The last joint of a robot arm needs a standard tool face. Heights count from the output face of the joint's bearing, toward the tool.

- The turning ring is Ø45.96, with eight M3 threads on Ø40 every 45° from 22.5° and a 3 mm pin at 270°, 4 mm proud.
- The joint's fixed Ø62 body ends at −2 and stands out of the Ø68 wrist, whose face lies at −15.5. Cover the body and leave 0.6 to that face. A foam ring stuck there, Ø65.6 outside and Ø62.6 inside, fills the gap against dust and rubs on the flange's rim.
- Tool face at +18.5, to ISO 9409-1-50-4-M6: 63 h8 pilot, 31.5 H7 recess, four M6 on Ø50 at 45°, and a 6 H7 hole at 180°.
- House a Ø30 circuit board, with as much height as possible for its plugs, and an M8×0.5 socket in the side at 0°, height +5.
- Load: 5 kg; 36 N m peak in torsion or tilt.
- Dusty room. 1,000 a year.

Nearly every fit here is round and shares one axis, so the flange is turned from 6061-T6 at both ends and then drilled. A skirt with a Ø63 bore and 2 of wall runs back over the fixed body with 0.5 of clearance, and makes the piece 33.4 long. A 46 H7 step centres it on the bearing ring.

The M3 screws go in from the tool side, in counterbores 14 deep that leave 4.5 under their heads. At 1.2 N m each clamps about 2 kN, so friction carries 8 × 2,000 × 0.15 × 0.02 = 48 N m against the 36 peak.

Between ring and tool face I bore a room of Ø31, 11.3 deep, for the board. The web that is left behind the 31.5 recess is only 1.2 thick; it shuts the room, and the load runs outside it. The M6 threads are 12 deep. The socket's hole opens straight into the room, and an engraved line marks zero.

CAD program (CadQuery, mm):

```python
"""Tool flange: z points to the tool, and the bearing's output face lies at z = 69.5."""

import cadquery as cq

FLANGE_FACE = 88
LEAD = 0.3  # lead-in chamfers
SLIP = 0.04  # pilots and bonded seats, taken off the shaft
SEAM = 0.6
PITCH = {6: 1}
CLEAR = {3: 3.4}

# The joint cartridge that carries the flange
JOINT_D = 62
JOINT_FACE = 40
JOINT_NOSE = 46  # inner ring of the output bearing
OUTPUT_CIRCLE, OUTPUT_SCREW, OUTPUT_DOWEL = 40, 3, 3
OUTPUT_FLOOR = 4.5  # of the link that it carries

PILOT = 1.5
AIR = 0.5
J6_LEDGE = 29.5
TICK = (5.5, 1, 0.4)  # the zero marks beside the seams: length, width, depth
TEE_END = 54
TOOL_D, TOOL_PILOT, TOOL_STEP, TOOL_CIRCLE, TOOL_RECESS, TOOL_DOWEL = 67, 63, 5, 50, (31.5, 6), 6
TOOL_ROOM = (31, 11.3)
TOOL_SOCKET = (32, 74.5)
TOOL_FLOOR = J6_LEDGE + JOINT_FACE


def revolved(*outline):
    """The solid of an outline of (diameter, z) about z."""
    return (
        cq.Workplane("XZ")
        .polyline([(d / 2, z) for d, z in outline])
        .close()
        .revolve(360, (0, 0, 0), (0, 1, 0))
    )


def drilled(at, d, full, drill, depth):
    """Holes down from the points of a workplane: d as far as full, then the drill's diameter to depth."""
    tool = revolved(
        (0, -depth - 0.18 * drill), (drill, -depth), (drill, -full), (d, -full), (d, 0.5), (0, 0.5)
    ).val()
    return at.eachpoint(lambda loc: tool.moved(loc), True)


# Outside, and the two blind insides
start, room = TEE_END + SEAM, TOOL_FLOOR + TOOL_ROOM[1]
step, recess = FLANGE_FACE - TOOL_STEP, FLANGE_FACE - TOOL_RECESS[1]
bore, pilot = JOINT_D + 1, TOOL_PILOT - SLIP

flange = revolved(
    # outside
    (TOOL_D - 2 * LEAD, start),
    (TOOL_D, start + LEAD),
    (TOOL_D, step - LEAD),
    (TOOL_D - 2 * LEAD, step),
    (pilot, step),
    (pilot, FLANGE_FACE - LEAD),
    (pilot - 2 * LEAD, FLANGE_FACE),
    # recess
    (TOOL_RECESS[0] + 2 * LEAD, FLANGE_FACE),
    (TOOL_RECESS[0], FLANGE_FACE - LEAD),
    (TOOL_RECESS[0], recess),
    # web
    (0, recess),
    (0, room),
    # rear
    (TOOL_ROOM[0], room),
    (TOOL_ROOM[0], TOOL_FLOOR + LEAD),
    (TOOL_ROOM[0] + 2 * LEAD, TOOL_FLOOR),
    (JOINT_NOSE, TOOL_FLOOR),
    (JOINT_NOSE, TOOL_FLOOR - PILOT + LEAD),
    (JOINT_NOSE + 2 * LEAD, TOOL_FLOOR - PILOT),
    (bore, TOOL_FLOOR - PILOT),
    (bore, start + LEAD),
    (bore + 2 * LEAD, start),
)

# Screws to the output bearing
flange = (
    flange.faces(">Z")
    .workplane(origin=(0, 0, FLANGE_FACE))
    .polarArray(OUTPUT_CIRCLE / 2, 22.5, 360, 8)
    .cboreHole(CLEAR[OUTPUT_SCREW], 6, FLANGE_FACE - TOOL_FLOOR - OUTPUT_FLOOR)
)

# Threads and dowel for the tool
top = cq.Workplane("XY", origin=(0, 0, FLANGE_FACE))
flange = flange.cut(
    drilled(top.polarArray(TOOL_CIRCLE / 2, 45, 360, 4), 6, 12, 6 - PITCH[6], 12 + 2 * PITCH[6])
)
flange = flange.cut(
    drilled(top.pushPoints([(-TOOL_CIRCLE / 2, 0)]), TOOL_DOWEL, 6.6, TOOL_DOWEL - 0.2, 7.2)
)

# Dowel to the output bearing, from below
under = cq.Workplane(cq.Plane((0, 0, TOOL_FLOOR), (1, 0, 0), (0, 0, -1)))
flange = flange.cut(
    drilled(under.pushPoints([(0, OUTPUT_CIRCLE / 2)]), OUTPUT_DOWEL, 4.8, OUTPUT_DOWEL - 0.2, 5.4)
)

# Socket in the side: spot face and fine thread
side = cq.Workplane("YZ", origin=(TOOL_SOCKET[0], 0, TOOL_SOCKET[1]))
flange = flange.cut(side.circle(12 / 2).extrude(TOOL_D / 2 - TOOL_SOCKET[0] + 0.1))
flange = flange.cut(drilled(side.pushPoints([(0, 0)]), 8, 7, 8 - 0.5, 17.5))

# Zero mark, engraved with a 90 degree point
root = TOOL_D / 2 - TICK[2]
groove = (
    cq.Workplane("XY", origin=(root, 0, start - AIR))
    .polyline([(0, 0), (1, -1), (1, 1)])
    .close()
    .extrude(TICK[0] + AIR)
)
groove_end = (
    cq.Workplane("XY", origin=(root, 0, start + TICK[0]))
    .polyline([(0, 0), (1, 0), (1, 1)])
    .close()
    .revolve(180, (0, 0, 0), (1, 0, 0))
)
flange = flange.cut(groove).cut(groove_end)

result = flange
```
